- Joins the motor rotor to three impellers in an upright pump: 2.65 N m at 3,390 rpm. 8,000 a year.
- z = 0: lower face of the lower bearing, up positive.
- 6203 at z = 0 to 12, taking 540 N down from the shaft; 6202 at 168 to 179.
- Rotor core: 20 mm bore, 39 to 129, pressed on.
- Lip seal: 14 mm, 181.5 to 186.5. Fan: 12 mm bore with a flat 5 mm off axis, 190 to 202, under a DIN 6799-9 clip.
- Face seal for 16 mm, −61.5 to −43.5; its 15.5 mm O-ring comes on from below. Rubber thrower, 15.5 mm bore, at −16.
- Impeller discs and sleeves: 12.1 mm bore, −194.5 to −78.5, clamped upward with 3 kN by an M8 nut and washer, 10.8 mm high together. Discs have four 3.8 mm keys reaching in to 9.4 mm.
- Wet below the seal, 60 °C.

Parts come on from both ends, so the diameters fall away from a 22 mm collar between the lower bearing and the rotor. The bearings and the rotor core slide freely until they reach their own seats. The collar also passes the thrust to the lower bearing. I turn the shaft from 420 stainless, harden it to 30 HRC and grind the seats.

Four grooves, 4 mm wide, drive the discs and leave a 9 mm core. The torque puts 16 x 2,650 / (π x 9³) = 19 MPa on it.

The discs and sleeves are clamped against a 14 mm shoulder, which fixes every impeller's height. The 12 mm length ends 2 mm inside the lowest sleeve, so the nut presses on the sleeve and not on the shaft. The thread relief is 6.2 mm across; 3,000 / 30.2 is 99 MPa.

The seal's O-ring clears the 12 and 14 mm steps, then climbs a smooth cone, 3 mm long, to 16 mm. The grooves stop 1 mm short of the cone, so no edge can cut the rubber.

The model, in CadQuery:

```python
"""Shaft, upright; z = 0 here lies 216 mm below the lower face of the lower bearing."""

from math import radians, tan
import cadquery as cq

CORE_Z = 255
FAN_Z = 406
LOWER_BEARING_Z, UPPER_BEARING_Z = 216, 384
FIT_LEAD = (0.5, 0.5)
SEAL_LEAD = (1, 3)
STAGE = 27
STAGES = 3
SHEET = 1
STRAP_T = 4
SUCTION_H = 41
RIMS = [STRAP_T + SUCTION_H + k * STAGE for k in range(STAGES + 2)]
DISC_Z = 10.5
PRIMER_H = 34
DISCS = [z + DISC_Z for z in RIMS[:STAGES]]
PRIMER_Z = DISCS[0] - PRIMER_H
SEAL_D = 16
STOP_Z = DISCS[-1] + STAGE + SHEET
LOWER_BEARING, UPPER_BEARING = (40, 17, 12), (35, 15, 11)  # 6203 and 6202: outside, bore, width
LIP_SEAL = (24, 14, 5)
CORE_H = 90
ROTOR_SEAT = 20
COLLAR_D, SPLINE_D, SPLINE_W, SPLINE_ROOT, TIP_D, TIP_Z = 22, 12, 4, 4.5, 8, 8
SPLINE_Z, CONE_Z, STEP_Z, TRACK_Z = PRIMER_Z + 2, STOP_Z + 3, LOWER_BEARING_Z - 4, UPPER_BEARING_Z + UPPER_BEARING[2] + 1
FAN_H = 16
FAN_SEAT = 12
FAN_FLAT = 5
FAN_HUB_H = 12
CLIP_D, CLIP_GROOVE, CLIP_Z = 9, 1.15, FAN_Z + FAN_HUB_H + 0.1  # DIN 6799


def ring(outside, bore, height, z):
    return cq.Workplane("XY", origin=(0, 0, z)).circle(outside / 2).circle(bore / 2).extrude(height)


SHAFT = [(TIP_D, SPLINE_Z), (SPLINE_D, STOP_Z), (SEAL_D - 2 * SEAL_LEAD[0], CONE_Z), (SEAL_D, STEP_Z),
         (LOWER_BEARING[1] + 0.01, LOWER_BEARING_Z + LOWER_BEARING[2]), (COLLAR_D, CORE_Z),
         (ROTOR_SEAT + 0.05, CORE_Z + CORE_H), (ROTOR_SEAT - 0.5, UPPER_BEARING_Z),
         (UPPER_BEARING[1] + 0.01, TRACK_Z), (LIP_SEAL[1], FAN_Z), (FAN_SEAT, FAN_Z + FAN_H)]
SHAFT_STEPS = [(d, z0, z1) for (d, z1), (_, z0) in zip(SHAFT, [(0, TIP_Z), *SHAFT])]
RELIEF_D, RELIEF_W, CENTRE_DEPTH = 6.2, 2.5, 2.6
LOWER_LEADS = {TIP_Z: FIT_LEAD, CONE_Z: SEAL_LEAD, STEP_Z: (0.4, 1)}
UPPER_LEADS = {TRACK_Z: (0.4, 1), FAN_Z: (0.6, 2), FAN_Z + FAN_H: FIT_LEAD}


def shaft_step(d, z0, z1):
    """Corners (r, z) of one step and its lead-ins, from below."""
    (w0, l0), (w1, l1) = LOWER_LEADS.get(z0, (0, 0)), UPPER_LEADS.get(z1, (0, 0))
    return list(dict.fromkeys([(d / 2 - w0, z0), (d / 2, z0 + l0), (d / 2, z1 - l1), (d / 2 - w1, z1)]))


corners = dict.fromkeys(corner for step in SHAFT_STEPS for corner in shaft_step(*step))
top_z = SHAFT[-1][1]
centre_r = CENTRE_DEPTH * tan(radians(30))  # 60 degree centre holes
shaft = (
    cq.Workplane("XZ")
    .polyline([(0, TIP_Z + CENTRE_DEPTH), (centre_r, TIP_Z), *corners,
               (centre_r, top_z), (0, top_z - CENTRE_DEPTH)])
    .close()
    .revolve(360, (0, 0), (0, 1))
    .cut(ring(SPLINE_D, RELIEF_D, RELIEF_W, SPLINE_Z - RELIEF_W))
)

spline_groove = (
    cq.Workplane("YZ", origin=(SPLINE_ROOT, 0, (SPLINE_Z + STOP_Z) / 2))
    .slot2D(STOP_Z - SPLINE_Z + SPLINE_W, SPLINE_W, 90)
    .extrude(SPLINE_W)
)
for a in range(0, 360, 90):
    shaft = shaft.cut(spline_groove.rotate((0, 0, 0), (0, 0, 1), a))

fan_flat = (
    cq.Workplane("XY", origin=(FAN_FLAT + 2, 0, FAN_Z))
    .box(4, FAN_SEAT, FAN_H, centered=(True, True, False))
)
result = shaft.cut(fan_flat).cut(ring(COLLAR_D, CLIP_D, CLIP_GROOVE, CLIP_Z))
```
